The driven side of a camera gimbal's yoke. It carries the tilt shaft and motor, and is held by a cross tube behind. Origin on the tilt axis at the motor's mounting face; inward is toward the camera.

- Tilt shaft: 8 mm. The camera's cage is 17 mm inward and turns within 45 mm of the axis, but its 10 mm boss round the shaft reaches to 13 mm.
- Motor cap: 45 mm bore to be centred on the shaft; three M2.5 screws on a 24.7 mm radius, at 60, 180 and 300 degrees from straight back, turning upward.
- Cross tube: 25 mm outside, glued in, axis 60 mm back and 13 mm down, its end 8 mm inward. A 3 mm hole underneath is 16 mm inward. A sensor lead leaves through its end.
- A 3 mm pin on the cage, 11.5 mm above the axis when level and with its tip 11 mm inward, must stop tilt just beyond 120 degrees forward and 15 back.
- Load: 12 N on landing, 0.35 N m from the motor.
- 1,500 a year.

Forces are small, but motor gap, bearings and cross tube must line up, so one piece of 6061-T6 holds them all. It is milled from both sides, then clamped once more to drill the dowel's hole from below.

Only 13 mm is free along the shaft. Two 8 × 16 × 5 mm bearings fit, one from each face, with a 3 mm shoulder between them. Their seats are bored to 15.99 mm. A raised ring, 44.96 mm across and 1.2 mm high, centres the motor's cap on the same axis.

The motor flange is 4 mm thick and the arm behind it 9 mm. At the tube a 30 mm boss stands 7 mm proud on the inner side, so the seat is 12.2 mm deep instead of 5.2. A 3 mm dowel from below sets the angle, and a 6 mm hole lets the lead out.

The tilt stop is a curved groove in the inner face, 3.8 mm wide and 2.5 mm deep. With the pin's play it allows about 123 degrees forward and 18 back.

The model, in CadQuery:

```python
"""Motor arm."""

from math import acos, cos, degrees, radians, sin
import cadquery as cq

SEAT_688 = 15.99
TILT_FACE = 96
CARRIER_L = 13
PILOT_D, PILOT_H = 45, 1.2  # a ring on the motor's face centres the cap on the bearings
CAP_R = 23
CAP_POST_R = 24.7
STOP_PIN_R, STOP_PIN_SEAT = 11.5, 2.98
CROSS_TUBE = (60, -13)
CROSS_D = 25
CROSS_SEAT, ARM_BOSS_D, ARM_BOSS_L, ARM_SOCKET = CROSS_D + 0.05, 30, 7, 12.2
YOKE_PIN_X = 80
ARM_PIN = TILT_FACE - CARRIER_L - YOKE_PIN_X
FLANGE_T = 4
LEAD_IN = 0.3


def polar(r, angle, about=(0, 0)):
    return about[0] + r * cos(radians(angle)), about[1] + r * sin(radians(angle))


CAP_POST_ANGLES = [180 + 120 * k for k in range(3)]
CAP_POSTS = [polar(CAP_POST_R, a) for a in CAP_POST_ANGLES]


def motor_flange(post_r=3.4, blend_r=3.2):
    """A disc with three round posts on its rim, blended into it."""
    to_blend, post_to_blend = CAP_R + blend_r, post_r + blend_r
    # half the angle that a post and its blends take, seen from the disc's centre and from the post's
    rim = degrees(acos((to_blend**2 + CAP_POST_R**2 - post_to_blend**2) / (2 * to_blend * CAP_POST_R)))
    tip = 180 - degrees(acos((CAP_POST_R**2 + post_to_blend**2 - to_blend**2) / (2 * CAP_POST_R * post_to_blend)))
    profile = cq.Workplane("XY", origin=(0, 0, -FLANGE_T)).moveTo(*polar(CAP_R, CAP_POST_ANGLES[0] - 120 + rim))
    for angle, post in zip(CAP_POST_ANGLES, CAP_POSTS):
        profile = (
            profile.threePointArc(polar(CAP_R, angle - 60), polar(CAP_R, angle - rim))
            .tangentArcPoint(polar(post_r, angle - tip, post), relative=False)
            .tangentArcPoint(polar(post_r, angle + tip, post), relative=False)
            .tangentArcPoint(polar(CAP_R, angle + rim), relative=False)
        )
    return profile.close().extrude(FLANGE_T)


def bearing_seats(length):
    """Seats of two 688 bearings, one in each face of the arm, and the bore between them."""
    r = SEAT_688 / 2
    return (
        cq.Workplane("XZ")
        .polyline([
            (0, 0), (r + LEAD_IN, 0), (r, -LEAD_IN), (r, -5), (7, -5),
            (7, 5 - length), (r, 5 - length), (r, LEAD_IN - length), (r + LEAD_IN, -length), (0, -length),
        ])
        .close()
        .revolve(360, (0, 0), (0, 1))
    )


def stop_groove(start, end, length):
    """The curved groove in which a joint's stop pin runs."""
    inner, outer, middle = STOP_PIN_R - 3.8 / 2, STOP_PIN_R + 3.8 / 2, (start + end) / 2
    return (
        cq.Workplane("XY", origin=(0, 0, -length))
        .moveTo(*polar(outer, start))
        .threePointArc(polar(outer, middle), polar(outer, end))
        .tangentArcPoint(polar(inner, end), relative=False)
        .threePointArc(polar(inner, middle), polar(inner, start))
        .tangentArcPoint(polar(outer, start), relative=False)
        .close()
        .extrude(2.5)
    )


def tube_socket(mouth):
    """The seat of the cross tube, with a smaller hole on through the arm."""
    r, floor = CROSS_SEAT / 2, mouth + ARM_SOCKET
    return (
        cq.Workplane("XZ", origin=(*CROSS_TUBE, 0))
        .polyline([
            (0, mouth), (r + LEAD_IN, mouth), (r, mouth + LEAD_IN), (r, floor),
            (3, floor), (3, -FLANGE_T), (0, -FLANGE_T),
        ])
        .close()
        .revolve(360, (0, 0), (0, 1))
    )


def yoke_arm_side(hub):
    """The arm's plate, its corners given as (x, y, radius)."""
    (y, z), r = CROSS_TUBE, ARM_BOSS_D / 2 + 0.3
    corners = [(-hub, -hub, hub - 1), (y - r, -11, 4), (y - r, z - r, 11), (y + r, z - r, 14.9), (y + r, z + 12.5, 14), (27, 12.5, 40), (-hub, hub, hub - 1)]
    thickness = CARRIER_L - FLANGE_T
    plate = (
        cq.Workplane("XY", origin=(0, 0, -CARRIER_L))
        .polyline([corner[:2] for corner in corners])
        .close()
        .extrude(thickness)
    )
    for u, v, radius in corners:
        edge = cq.selectors.NearestToPointSelector((u, v, -CARRIER_L + thickness / 2))
        plate = plate.edges(edge).fillet(radius)
    return plate


# its x points back, its z outward
mouth = -CARRIER_L - ARM_BOSS_L
pilot = cq.Workplane("XY").circle((PILOT_D - 0.04) / 2).circle((PILOT_D - 3) / 2).extrude(PILOT_H)
boss = cq.Workplane("XY", origin=(*CROSS_TUBE, mouth)).circle(ARM_BOSS_D / 2).extrude(ARM_BOSS_L)
cap_screws = cq.Workplane("XY", origin=(0, 0, -FLANGE_T)).pushPoints(CAP_POSTS).circle(2.5 / 2).extrude(FLANGE_T)
dowel = (
    cq.Workplane("XZ", origin=(*CROSS_TUBE, -CARRIER_L - ARM_PIN))
    .circle(STOP_PIN_SEAT / 2)
    .extrude(ARM_BOSS_D / 2 + 1)
)

arm = (
    yoke_arm_side(15)
    .union(motor_flange())
    .union(pilot)
    .union(boss)
    .cut(bearing_seats(CARRIER_L))
    .cut(stop_groove(90 - 16, 90 + 121, CARRIER_L))
    .cut(cap_screws)
    .cut(tube_socket(mouth))
    .cut(dowel)
)

result = arm
```
